- Job: closes the front of a mulcher's cutting chamber beside one rotor, and backs the bracket that carries a front roller.
- Datum: rotor axis, and the deck's underside. x is forward, y outward.
- Blades sweep a 330 mm radius; their undersides run 96 mm below the deck.
- Deck front edge: x = 346. The roller bracket, 12 mm thick, stands against this part and the deck edge in that plane, at y = 106 to 118.
- Side neighbours: a 6 mm plate ending at y = -20, and a 6 mm curved skirt met at y = 292.
- Roller load: 4.4 kN upward, up to 226 mm ahead of x = 346.
- Ground: 158 mm below the deck at the middle cut, 136 at the lowest. Stones and wet grass.
- 300 a year.

The bracket fixes the front face at x = 346 and the blades reach 330, so only 16 mm is left for plate and clearance. I use 10 mm, which leaves 6 mm to the blades. The roller's 4.4 kN at 226 mm puts 1.0 kN m into the bracket's root and pulls on the plate out of its plane. At 10 mm the plate is (10/6)³ = 4.6 times as stiff as the 6 mm neighbours.

It is a plain rectangle, 312 × 103 mm, laser cut from S355 and welded along the deck, both side plates and the bracket. The height brings its lower edge 7 mm below the blades' undersides, so it covers them, and keeps it 55 mm off the ground, or 33 at the lowest cut. It needs no folds or holes. Powder coating follows welding, so the seams are covered too. The stress round the bracket's lower end is to be tested.

The model, in build123d:

```python
"""Front skirt, drawn lying flat: x is outward, y up and z through its thickness; the origin is the middle of its lower edge.

DECK_Z and SKIRT_Z are heights over the ground at the middle cut; APRON_Y and FRONT_SKIRT_Y count from the machine's centre line, 315 mm inward of the rotor axis.
"""

from build123d import *

DECK_Z = 166
DECK_T = 8
SKIRT_Z = 55
SKIRT_H = DECK_Z - DECK_T - SKIRT_Z
APRON_Y = 295
FRONT_SKIRT_T = 10  # it backs the roller's bracket
FRONT_SKIRT_Y = 607.1


def outline(corners, plane=Plane.XY):
    """A face through the corners, rounded where a corner has a radius."""
    face = Face(Wire.make_polygon([c[:2] for c in corners]))
    for x, y, radius in (c for c in corners if len(c) == 3):
        face = face.fillet_2d(radius, [face.vertices().sort_by_distance((x, y, 0))[0]])
    return plane * (face if face.normal_at().Z > 0 else -face)


def rectangle(x0, y0, x1, y1, *radius):
    return [(x0, y0, *radius), (x1, y0, *radius), (x1, y1, *radius), (x0, y1, *radius)]


with BuildPart() as p:
    half = (FRONT_SKIRT_Y - APRON_Y) / 2
    extrude(outline(rectangle(-half, 0, half, SKIRT_H)), FRONT_SKIRT_T)

result = p.part
```
